- Seals and protects the lead where it leaves a servo's case. Customers pull and bend that lead, and it travels coiled in a parcel.
- Datum: the case's end face, x outward, on the lead's centreline.
- Lead: flat ribbon of three Ø1.2 cores at 1.2 pitch, bend radius at least 3.8 mm.
- It passes a notch 5.6 wide and 2.5 high, from 1.3 below the centreline to 1.2 above, open upward until the upper case part closes it. The wall is 2.2 thick at the middle and curved inside, R7.8 about x −10.
- The notch also cuts through a lip, R8.52 about x −10, that backs the case's 0.6 mm O-ring just above the notch. The ring needs backing there too.
- Free room: inward to x −4.2, where a circuit board ends; outward to x 8.
- Mud, splash, grease. 10,000 a year.

NBR stands the grease and seals by being squeezed. The neck is 6.3 × 2.8 mm in a 5.6 × 2.5 mm notch, about 11% tight both ways. That presses it onto the notch and onto the cores, whose passage is moulded to the ribbon's own outline.

Against pulling, a keeper 7.2 mm wide sits behind the wall, shaped to its R7.8 curve. It ends at x −3.9, clear of the board. A 7 × 5.5 mm flange, 1 mm thick, covers the notch outside.

The keeper holds the grommet, not the cores. Without glue, only the squeeze within the 2.2 mm wall grips those: about 0.8 MPa on 22 mm², at a friction of 0.5, is roughly 9 N. A tug of 30 N would slide them through and load their solder joints. So the ribbon is bonded into the 8 mm of passage behind the bell mouth, with flexible cyanoacrylate, and is ordered with PVC insulation, as silicone doesn't take that glue. Even if only the 3.9 mm inward of the case's end face carries the tug, that is nearly 40 mm² at 0.8 MPa, and such a glue holds 2 MPa or more on NBR and PVC.

Both are wiped clean first. The ribbon is wetted beside the keeper and drawn outward into place in one stroke, which leaves the surplus at the keeper and the bell mouth free to flex. Under that tug the rubber still gives by a few tenths of a millimetre, so the cores are then soldered with a slight bow between grommet and board.

The O-ring would sag where the notch cuts the lip, so a tongue on the upper half fills the gap out to R8.52.

The boot tapers over 5.3 mm. Its last 2.2 mm opens into a 4.6 × 2.6 mm bell mouth, so the cores curve instead of kinking.

It is pressed in a mould that parts along the lead, round a core drawn out through the bell mouth.

The model, in CadQuery:

```python
"""Grommet."""

import cadquery as cq

BODY_L = 40
LIP_R = 8.52
LIP_INNER_R = 7.8
OUTPUT_X = 10
GROMMET_FLANGE = (7, 5.5)
GROMMET_FLANGE_T = 1
GROMMET_R = 0.5
BOOT_ROOT, BOOT_TIP, BOOT_L = (6, 4.6), (5.6, 4), 5.3
NECK = (6.3, 2.8)
NOTCH_W = 5.6
KEEPER, KEEPER_X = (7.2, 3.6), 16.1
BELL_MOUTH, BELL_MOUTH_L, RIBBON_WEB = (4.6, 2.6), 2.2, 0.4
WIRE_D = 1.2


def lead_way():
    """The grommet's passage, in the form of the three-core ribbon, with a bell mouth."""
    tip = GROMMET_FLANGE_T + BOOT_L
    mouth = (
        cq.Workplane("YZ", origin=(tip - BELL_MOUTH_L, 0, 0))
        .slot2D(3 * WIRE_D, WIRE_D)
        .workplane(offset=BELL_MOUTH_L)
        .slot2D(*BELL_MOUTH)
        .loft(ruled=True)
    )
    # From here inward the ribbon is bonded in; the bell mouth stays free of glue
    ribbon = (
        cq.Sketch()
        .rect(2 * WIRE_D, RIBBON_WEB)
        .rarray(WIRE_D, 1, 3, 1)
        .circle(WIRE_D / 2)
        .reset()
        .clean()
    )
    bonded = (
        cq.Workplane("YZ", origin=(tip - BELL_MOUTH_L, 0, 0))
        .placeSketch(ribbon)
        .extrude(KEEPER_X - BODY_L / 2 - tip + BELL_MOUTH_L)
    )
    return mouth.union(bonded)


def grommet_body():
    """The grommet without its passage; x = 0 is the case's end face."""
    inner = KEEPER_X - BODY_L / 2
    end_wall = cq.Workplane("XY", origin=(OUTPUT_X - BODY_L / 2, 0, 0))
    # The keeper lies against the round end wall inside
    keeper = (
        cq.Workplane("XY", origin=(inner, 0, 0))
        .box(-inner, KEEPER[0], KEEPER[1], centered=(False, True, True))
        .intersect(end_wall.circle(LIP_INNER_R).extrude(KEEPER[1], both=True))
    )
    # A tongue closes the lip across the notch, and backs the case seal there
    tongue = (
        cq.Workplane("XY", origin=(inner, 0, 0))
        .box(-inner, NOTCH_W, KEEPER[1] / 2, centered=(False, True, False))
        .intersect(
            cq.Workplane("XY", origin=(OUTPUT_X - BODY_L / 2, 0, 0))
            .circle(LIP_R)
            .extrude(KEEPER[1], both=True)
        )
    )
    neck = cq.Workplane("YZ").rect(*NECK).extrude(inner)
    flange = (
        cq.Workplane("YZ")
        .rect(*GROMMET_FLANGE)
        .extrude(GROMMET_FLANGE_T)
        .edges("|X")
        .fillet(GROMMET_R)
    )
    boot = (
        cq.Workplane("YZ", origin=(GROMMET_FLANGE_T, 0, 0))
        .slot2D(*BOOT_ROOT)
        .workplane(offset=BOOT_L)
        .slot2D(*BOOT_TIP)
        .loft(ruled=True)
    )
    return keeper.union(tongue).union(neck).union(flange).union(boot)


result = grommet_body().cut(lead_way())
```
